Background: a wheel drive needs its last reduction, 6:1, on the shaft that carries the wheel.

Requirements:
- Mesh with a hardened pinion of 17 teeth, module 1.5, 20° pressure angle, 28 mm wide, at 89.25 mm centre distance.
- Sit on a 44 mm shaft seat with a 12 × 8 mm parallel key, 22 mm long.
- Fill the 29 mm between a 49 mm shaft collar and the inner ring of a bearing. That ring's face runs from 40 to 49.5 mm diameter; the bearing's outer ring starts at 70.5 mm and must not be touched.
- Housing wall at 81.5 mm radius or more.
- Torque 54 N m rated at 75 rpm, 110 N m peak, and 120 N m when the brake closes.
- Runs in grease, both directions equally.
- Save mass where it is free.
- Yearly need: 200.

Six times 17 gives 102 teeth. The tip diameter is 156 mm, which leaves at least 3.5 mm to the housing wall.

At 120 N m the tooth force is 120 / 0.0765 = 1,569 N. On a 24 mm face the flank pressure is about 190 × 2.5 × √(1,569 / (24 × 25.5) × 7/6) = 820 MPa. That is too much for soft steel, so the gear is hobbed from 16MnCr5 and case hardened. The 24 mm face lies inside the pinion's 28 mm, so small axial errors cost no contact.

A 56 mm boss, 5 mm long, fills the rest of the 29 mm. It covers the inner ring's face and stays well clear of the outer ring. The bore and both clamping faces are ground after hardening, to run true.

Six 25 mm holes on a 48 mm radius take out about 0.55 kg and leave 14 mm of solid rim under the teeth.

The model, in build123d:

```python
"""Final gear. Its axis is z; the shaft collar's face lies at z = -55 and the bearing's inner ring at z = -26."""

import math
from collections import namedtuple
from build123d import *

def sin(degrees):
    return math.sin(math.radians(degrees))


def cos(degrees):
    return math.cos(math.radians(degrees))


def tan(degrees):
    return math.tan(math.radians(degrees))


def polar(radius, angle, centre=(0, 0)):
    return (centre[0] + radius * cos(angle), centre[1] + radius * sin(angle))


Z = Vector(0, 0, 1)
ON_BASE = (Align.CENTER, Align.CENTER, Align.MIN)
TAP_DRILL = {3: 2.5, 4: 3.3, 5: 4.2, 6: 5, 8: 6.8, 10: 8.5, 12: 10.2}
LEAD_IN = 0.5
CENTRE_Y = 185  # half the length of the block that cuts the keyway, ample to pass right through
Gear = namedtuple("Gear", "module teeth z0 z1")
FINAL_GEAR = Gear(1.5, 102, -55, -31)
BACKLASH = 0.08  # off each wheel's teeth
OUTER_Z = -26
Key = namedtuple("Key", "w h length shaft_depth hub_depth seat z")  # DIN 6885 A
FINAL_KEY = Key(12, 8, 22, 5, 3.3, 44, -41)
FINAL_BOSS_D = 56
Bore = namedtuple("Bore", "at along d depth thread countersink reamed", defaults=(0, 0, False))


def facing(at, way):
    """The place at a point whose z axis points that way."""
    return Plane(origin=Vector(at), z_dir=Vector(way)).location


def first_drill(bore):
    """Diameter and depth of the drill that goes before a tap or a reamer."""
    return (round(bore.d - 0.2, 1), bore.depth + 1) if bore.reamed else (TAP_DRILL[bore.d] if bore.thread else bore.d, bore.depth)


def point_length(d):
    return d / 2 / tan(59)


def drill(bores):
    """Cuts the holes into the part in hand."""
    for bore in bores:
        core, depth = first_drill(bore)
        with Locations(facing(bore.at, bore.along)):
            Cylinder(core / 2, depth, align=ON_BASE, mode=Mode.SUBTRACT)
            with Locations((0, 0, depth)):
                Cone(core / 2, 0, point_length(core), align=ON_BASE, mode=Mode.SUBTRACT)
            if bore.thread or bore.reamed:
                Cylinder(bore.d / 2, bore.thread or bore.depth, align=ON_BASE, mode=Mode.SUBTRACT)
            if bore.countersink:
                Cone(bore.countersink / 2, 0, bore.countersink / 2, align=ON_BASE, mode=Mode.SUBTRACT)


def outline(points, plane=Plane.XY):
    """A face through corners (x, y) or (x, y, radius)."""
    with BuildSketch(plane) as sketch:
        Polygon(*[p[:2] for p in points], align=None)
        for p in points:
            if len(p) > 2:
                fillet(sketch.vertices().sort_by_distance((*p[:2], 0))[0], p[2])
    return sketch.sketch


def turned(points, mode=Mode.ADD):
    """Revolves corners (r, z) about z into the part in hand."""
    revolve(outline(points, Plane.XZ), Axis.Z, mode=mode)


def stepped(steps):
    """Corners (r, z) along a shaft of steps (d, z0, z1), each free edge broken."""
    points = []
    for k, (d, z0, z1) in enumerate(steps):
        r = d / 2
        rises, falls = k == 0 or steps[k - 1][0] < d, k == len(steps) - 1 or steps[k + 1][0] < d
        points += [(r - LEAD_IN, z0), (r, z0 + LEAD_IN)] if rises else [(r, z0)]
        points += [(r, z1 - LEAD_IN), (r - LEAD_IN, z1)] if falls else [(r, z1)]
    return points


def bored(d, z0, z1):
    """Corners (r, z) down a bore from z1 to z0, with a lead-in at each end."""
    return [(d / 2 + LEAD_IN, z1), (d / 2, z1 - LEAD_IN), (d / 2, z0 + LEAD_IN), (d / 2 + LEAD_IN, z0)]


def tip_diameter(gear):
    return gear.module * (gear.teeth + 2)


def cut_teeth(gear):
    """Cuts the gaps between 20 degree involute teeth into the part in hand; a tooth points along +x."""
    pitch_r = gear.module * gear.teeth / 2
    base_r, root_r, out_r = pitch_r * cos(20), pitch_r - 1.25 * gear.module, pitch_r + 1.1 * gear.module
    involute = lambda r: math.degrees(math.sqrt((r / base_r) ** 2 - 1) - math.acos(base_r / r))
    half_gap = lambda r: 90 / gear.teeth + math.degrees(BACKLASH / 2 / pitch_r) + involute(r) - involute(pitch_r)
    start_r = max(base_r, root_r + 0.3 * gear.module)
    flank = [polar(r, half_gap(r)) for r in (start_r + (out_r - start_r) * (k / 5) ** 1.5 for k in range(6))]
    heel = polar(root_r, half_gap(start_r) * 0.45)
    with BuildSketch() as gap:
        with BuildLine():
            side = Spline(*flank)
            TangentArc(flank[0], heel, tangent=-(side % 0))
            mirror(about=Plane.XZ)
            Line(heel, (heel[0], -heel[1]))
            ThreePointArc(flank[-1], (out_r, 0), (flank[-1][0], -flank[-1][1]))
        make_face()
    gaps = [Plane.XY.offset(gear.z0) * Rot(0, 0, (k + 0.5) * 360 / gear.teeth) * gap.face() for k in range(gear.teeth)]
    extrude(Sketch(gaps), amount=gear.z1 - gear.z0, dir=Z, mode=Mode.SUBTRACT)


def hub_keyway(key):
    Box(key.seat / 2 + key.hub_depth, key.w, 2 * CENTRE_Y, align=(Align.MIN, Align.CENTER, Align.CENTER), mode=Mode.SUBTRACT)


FINAL_STEPS = [(tip_diameter(FINAL_GEAR), FINAL_GEAR.z0, FINAL_GEAR.z1), (FINAL_BOSS_D, FINAL_GEAR.z1, OUTER_Z)]
FINAL_HOLES, FINAL_HOLE_D = [polar(48, 30 + 60 * k) for k in range(6)], 25  # lighten the wheel
FINAL_BORES = [Bore((*p, FINAL_GEAR.z1), -Z, FINAL_HOLE_D, FINAL_GEAR.z1 - FINAL_GEAR.z0 + 1) for p in FINAL_HOLES]
gear = FINAL_GEAR
steps = FINAL_STEPS
key = FINAL_KEY
bores = FINAL_BORES

with BuildPart() as wheel:
    turned([*stepped(steps), *bored(key.seat, steps[0][1], steps[-1][2])])
    hub_keyway(key)
    drill(bores)
    cut_teeth(gear)

result = wheel.part
```
